Design the piston of a hand-pressed sauce pump. It pushes sauce down a bore and is returned by a spring below it.

- Bore 28.6 mm, stainless; stroke 53 mm.
- Rod above: 12 mm, with an M8 stud 19 mm long. No sauce may reach this thread.
- Seal set: PTFE band 27.4 mm inside and 3.4 mm wide, over a 21.89 x 2.62 mm O-ring to be squeezed about 10%.
- Spring: 22.5 mm inside, 86 mm long at rest and 33 mm at full stroke. It must come out with the piston. Its foot part stands 4 mm up inside the coil.
- As little room as possible for trapped air.
- Palm pushes may be slanted; up to 150 N, 2 bar below the piston.
- Runs without grease; washed at up to 60 °C.
- Yearly need: 3,000.

Running dry on steel points to acetal. It is turned from rod, because a moulded parting line across the seal groove would leak.

The body is 28.3 mm across. Heating by 40 °C adds 0.12 mm, so the 0.3 mm play survives washing. It is 40 mm long, to keep a slanted push from cocking it.

The groove is 22.7 mm in diameter and 3.6 mm wide. That leaves 2.35 mm for the 2.62 mm ring, a 10% squeeze. The band stretches 3% to pass over the land.

Below, a 23 mm seat grips the spring's 22.5 mm end coil, with a cone to lead it on. A 21.5 mm spigot continues inside the spring, 25 mm long in all. It guides the coil and fills 9 mL where air would stay, and at full stroke it clears the spring's foot by 4 mm.

The M8 thread is blind, so sauce cannot reach it from below. Above, the rod's 12 mm shoulder, screwed tight onto the piston's top, closes its mouth to the film that passes the seal.

The part in OpenSCAD (millimetres):

```openscad
// Piston.

$fn = 96;
eps = 0.01;

STUD_D = 8;
PISTON_STUD = 19;
EDGE = 0.5;  // chamfer of turned ends
BORE = 28.6;
PISTON_D = BORE - 0.3;
PISTON_H = 40;
PISTON_LAND = 3;
PISTON_GROOVE_D = 22.7;
PISTON_GROOVE_W = 3.6;
TAP_DRILL = 6.8;
PISTON_TAP_H = PISTON_STUD + 2.5;
PISTON_DRILL_H = PISTON_STUD + 6;
DRILL_POINT = tan(20) / 2;  // height of a 140 degree point, in diameters
SPRING_D = 25.5;
WIRE = 1.5;
// the spring's end coils are pushed onto the piston and the spring's foot part, and stay there
GRIP_D = SPRING_D - 2 * WIRE + 0.5;
GRIP_H = 2;
// guides the spring, and fills the room where air would stay
SPIGOT_D = 21.5;
SPIGOT_H = 25;
SPIGOT_CONE = 2;

// Half profiles, with the axis at x = 0

// The seat that holds an end coil of the spring, with its lead-in.
module spring_grip() {
    polygon([
        [0, 0], [GRIP_D / 2, 0], [GRIP_D / 2, GRIP_H],
        [SPIGOT_D / 2, GRIP_H + SPIGOT_CONE], [0, GRIP_H + SPIGOT_CONE]
    ]);
}

module spigot() {
    translate([0, -PISTON_H])
        polygon([
            [0, eps], [SPIGOT_D / 2, eps],
            [SPIGOT_D / 2, EDGE - SPIGOT_H],
            [SPIGOT_D / 2 - EDGE, -SPIGOT_H], [0, -SPIGOT_H]
        ]);
}

module groove() {
    translate([PISTON_GROOVE_D / 2, PISTON_LAND - PISTON_H])
        square([BORE, PISTON_GROOVE_W]);
}

// blind M8
module thread() {
    polygon([
        [0, eps], [0, -PISTON_DRILL_H - TAP_DRILL * DRILL_POINT],
        [TAP_DRILL / 2, -PISTON_DRILL_H], [TAP_DRILL / 2, -PISTON_TAP_H],
        [STUD_D / 2, -PISTON_TAP_H], [STUD_D / 2, eps]
    ]);
}

module body() {
    polygon([
        [0, 0], [PISTON_D / 2 - EDGE, 0], [PISTON_D / 2, -EDGE],
        [PISTON_D / 2, EDGE - PISTON_H],
        [PISTON_D / 2 - EDGE, -PISTON_H], [0, -PISTON_H]
    ]);
}

// Long, to guide a slanted press; grooved for ring and seal, with a blind thread for the rod
module piston() {
    rotate_extrude()
        difference() {
            union() {
                body();
                spigot();
                translate([0, -PISTON_H]) mirror([0, 1]) spring_grip();
            }
            groove();
            thread();
        }
}

piston();
```
